Two arms of a quadcopter end in blocks that stand side by side on a deck. As the rotors lift, the tops of the blocks lean toward each other. This part keeps them apart.

Requirements, from a datum midway between the two inner bolts, on the blocks' top faces:
- M4 bolts at (±48.8, 0), heads 7 mm across and 4 mm high, on top of the part.
- 3 mm pins at (±45.3, 5.2), standing 2 mm out of the blocks. They locate the part and pass the push to it, since the bolts have play.
- Push between the blocks: 456 N.
- A cover lies 8 mm above the blocks and must not touch the bolt heads.
- The same part serves the front and the rear pair of arms; 300 a year.

This is a strut, so buckling sets its section. I cut it by laser from 3 mm 6061-T6, 11 mm wide. Over the 97.6 mm between bolts it buckles at π² x 69,000 x 24.75 / 97.6² = 1,770 N, nearly four times the push. In 2 mm sheet the figure would be 524 N, too close to 456. In 4 mm the bolt heads would touch the cover; 3 mm leaves them 1 mm.

The pins carry the push, so their holes are 3 mm and drilled in a jig. The bolt holes are 4.5 mm and only clamp. Each pin bears on 3 x 2 mm, which gives 76 MPa. As the pins lie 5.2 mm to one side of the bolts, a 9 mm wide ear reaches out round each. Turned end for end, the same piece fits the other pair.

The model, in build123d:

```python
"""Root tie. Takes the inward push of two root blocks' tops."""

import math
from build123d import *

MOTOR_X, MOTOR_Y = 350, 370
ARM_ANGLE = 40  # from the cross axis
FRONT_Z, REAR_Z = 329, 415  # arm axes
ARM_LENGTH = 336  # root block's end to the rotor axis
CLEAR = {2: 2.4, 2.5: 2.9, 3: 3.4, 4: 4.5}
TIE_W, TIE_T = 11, 3
BLOCK_BOLTS = [(-45, 14.5), (-45, -14.5)]
ROOT_PINS = [(-51, 12.8), (-51, -12.8)]
ROOT_PIN_D = 3


def sin(degrees):
    return math.sin(math.radians(degrees))


def cos(degrees):
    return math.cos(math.radians(degrees))


def shifted(points, by):
    return [(x + by[0], y + by[1]) for x, y in points]


def frame(origin, x=(1, 0, 0), z=(0, 0, 1)):
    return Location(Plane(origin, x_dir=x, z_dir=z))


def point(place, *local):
    return tuple(round(v, 4) for v in (place * Pos(*local)).position)


def way(place, *local):
    return tuple(round(v, 7) for v in (place * Pos(*local)).position - place.position)


SIGNS = [(-1, -1), (1, -1), (-1, 1), (1, 1)]
PODS = [frame((sx * MOTOR_X, sy * MOTOR_Y, FRONT_Z if sy < 0 else REAR_Z), (sx * cos(ARM_ANGLE), sy * sin(ARM_ANGLE), 0), (0, 0, -sy)) for sx, sy in SIGNS]
ROOTS = [frame(point(pod, -ARM_LENGTH, 0, 0), way(pod, 1, 0, 0), (0, 0, -sx * sy)) for pod, (sx, sy) in zip(PODS, SIGNS)]
ROOT_BOLTS = [point(root, x, y, 0)[:2] for root in ROOTS for x, y in BLOCK_BOLTS]
INNER_BOLTS = ROOT_BOLTS[1::2]
ROOT_PIN_HOLES = [point(root, x, y, 0)[:2] for root in ROOTS for x, y in ROOT_PINS]
TIE_PINS = shifted(ROOT_PIN_HOLES[1:4:2], (0, -INNER_BOLTS[0][1]))
ADD = Mode.ADD
CUT = Mode.SUBTRACT
ALONG = {"x": Vector(1, 0, 0), "y": Vector(0, 1, 0), "z": Vector(0, 0, 1)}
CENTRE = [(0, 0)]


def across(axis, level):
    return {"x": Plane.YZ.offset(level), "y": Plane.XZ.offset(-level), "z": Plane.XY.offset(level)}[axis]


def pull(sketch, span, axis="z", mode=ADD, on=Location()):
    """Extrudes a flat sketch from one level to another, in the frame "on"."""
    return extrude(on * across(axis, span[0]).location * sketch, span[1] - span[0], dir=way(on, *ALONG[axis]), mode=mode)


def rod(d, span, at=CENTRE, axis="z", mode=ADD, on=Location()):
    with BuildSketch() as discs, Locations(*at):
        Circle(d / 2)
    pull(discs.sketch, span, axis, mode, on)


def cone(diameters, span, at=CENTRE, axis="z", mode=CUT, on=Location()):
    heading = ALONG[axis] * math.copysign(1, span[1] - span[0])
    for spot in at:
        base = Plane(across(axis, span[0]).from_local_coords(spot), z_dir=heading)
        add(on * Solid.make_cone(diameters[0] / 2, diameters[1] / 2, abs(span[1] - span[0]), base), mode=mode)


def hole(d, span, at=CENTRE, axis="z", lead=0, on=Location()):
    """A hole from its mouth, span[0], which may have a lead-in."""
    rod(d, span, at, axis, CUT, on)
    if lead:
        cone((d + 2 * lead, d), (span[0], span[0] + math.copysign(lead, span[1] - span[0])), at, axis, on=on)


def slot(a, b, width, span, axis="z", mode=CUT):
    with BuildSketch() as shape:
        SlotCenterPoint(((a[0] + b[0]) / 2, (a[1] + b[1]) / 2), b, width)
    pull(shape.sketch, span, axis, mode)


ends = [(x, 0) for x, _ in INNER_BOLTS[:2]]
with BuildPart() as tie:
    slot(*ends, TIE_W, (0, TIE_T), mode=ADD)
    for end, pin in zip(ends, TIE_PINS):
        slot(end, pin, ROOT_PIN_D + 6, (0, TIE_T), mode=ADD)
    hole(CLEAR[4], (0, TIE_T), ends)
    hole(ROOT_PIN_D, (0, TIE_T), TIE_PINS)

result = tie.part
```
